At the end of each stroke a pneumatic actuator's steel shaft, Ø29.9 here, is thrown sideways with up to 20.7 kN while it turns slowly through 135°. Its upper bearing goes into a Ø36 bore in the aluminium housing, against a ceiling, with 12 mm down to a turning cam. The bearing's lower end must also keep the cam, and the shaft under it, from rising; a circlip above the housing holds the shaft from dropping and leaves it 0.1 of end play. On assembly the shaft comes up from below with an O-ring already on it, Ø31.5 over the rubber, which must pass through the bearing unharmed into a Ø30.5 bore above.

The load decides the material. If the bush takes the whole force on the length left after the lead-in, that is 20,700 / (29.9 × 9.7) = 71 MPa, which is too much for a plastic bearing but fits phosphor bronze at this slow turn. A single ring a product is simply turned from tube.

It uses the full 12 mm of height, so that its lower end stops the cam from rising; the shaft's 0.1 of end play keeps the two from binding. The outside is 36.08, a press fit in the Ø36 bore, with a 0.5 chamfer on the upper edge to start it straight. The bore is made 30.05, because pressing closes it a little.

The O-ring is wider than the bore, so the lower end has a 20° cone that opens to Ø31.7, 0.2 more than the ring. It is 2.3 long. A steeper cone would save length but could shave the rubber.

The part in build123d (millimetres):

```python
"""Pinion bush. One chamfer leads it into the cylinder, the other leads the pinion's O-ring through it."""

import math
from build123d import *

EDGE_BREAK = 0.5
BUSH_PLAY = 0.05
SEAT_TIGHT = 0.08
GUIDE_PLAY = 0.1
PINION_HEAD_D = 30
LAND_PLAY = 0.6
HEAD_JOURNAL = PINION_HEAD_D - GUIDE_PLAY
HEAD_BORE = HEAD_JOURNAL + LAND_PLAY
TOP_BUSH_D, TOP_BUSH_L = 36, 12  # bronze, as it carries the stop's force
PINION_BUSH = (PINION_HEAD_D + BUSH_PLAY, TOP_BUSH_D + SEAT_TIGHT, TOP_BUSH_L)  # its bore closes to size when pressed in
HEAD_RING = (26, 2.5)
SQUEEZED = 0.8
GROOVE_WIDE = 1.25
LEAD_ANGLE, LEAD_ROOM = 20, 0.2  # an O-ring's lead-in, and how much wider than the ring it opens, ISO 3601-2
DIE_DRAFT = 2
UP = (Align.CENTER, Align.CENTER, Align.MIN)
CUT = Mode.SUBTRACT


def disc(d, z0, z1, mode=Mode.ADD):
    """A round boss, or with CUT a hole, between two heights."""
    with Locations((0, 0, min(z0, z1))):
        Cylinder(d / 2, abs(z1 - z0), align=UP, mode=mode)


def taper(d0, d1, z0, z1, mode=Mode.ADD):
    with Locations((0, 0, z0)):
        Cone(d0 / 2, d1 / 2, z1 - z0, align=UP, mode=mode)


def lean(height, angle=DIE_DRAFT):
    """How far a drafted wall draws in over this height."""
    return height * math.tan(math.radians(angle))


def groove_sizes(bore, ring, z, depth=SQUEEZED):
    """Root diameter and flanks of the groove for an O-ring that seals outward against a bore."""
    return bore - 2 * depth * ring[1], z - GROOVE_WIDE * ring[1] / 2, z + GROOVE_WIDE * ring[1] / 2


def ring_lead(bore, ring, z, sealed=None):
    """The cone that leads a shaft's O-ring up into a bore, from its mouth at z, as (diameter, height). sealed: the bore that the ring ends in, if it is another."""
    mouth = groove_sizes(sealed or bore, ring, z)[0] + 2 * ring[1] + LEAD_ROOM
    return [(mouth, z), (bore, z + (mouth - bore) / 2 / lean(1, LEAD_ANGLE))]


def countersink(mouth, throat):
    """Cuts the cone between two corners, given as (diameter, height)."""
    (d0, z0), (d1, z1) = sorted((mouth, throat), key=lambda corner: corner[1])
    taper(d0, d1, z0, z1, CUT)


def circles(builder, d):
    return builder.edges().filter_by(GeomType.CIRCLE).filter_by(lambda e: abs(e.radius - d / 2) < 0.01)


def plain_ring(inner, outer, height):
    with BuildPart() as ring:
        disc(outer, 0, height)
        disc(inner, 0, height, CUT)
    return ring.part


BUSH_LEAD = ring_lead(PINION_BUSH[0], HEAD_RING, 0, HEAD_BORE)

with BuildPart() as bush:
    add(plain_ring(*PINION_BUSH))
    chamfer(circles(bush, PINION_BUSH[1]).sort_by(Axis.Z)[-1], EDGE_BREAK)
    countersink(*BUSH_LEAD)

result = bush.part
```
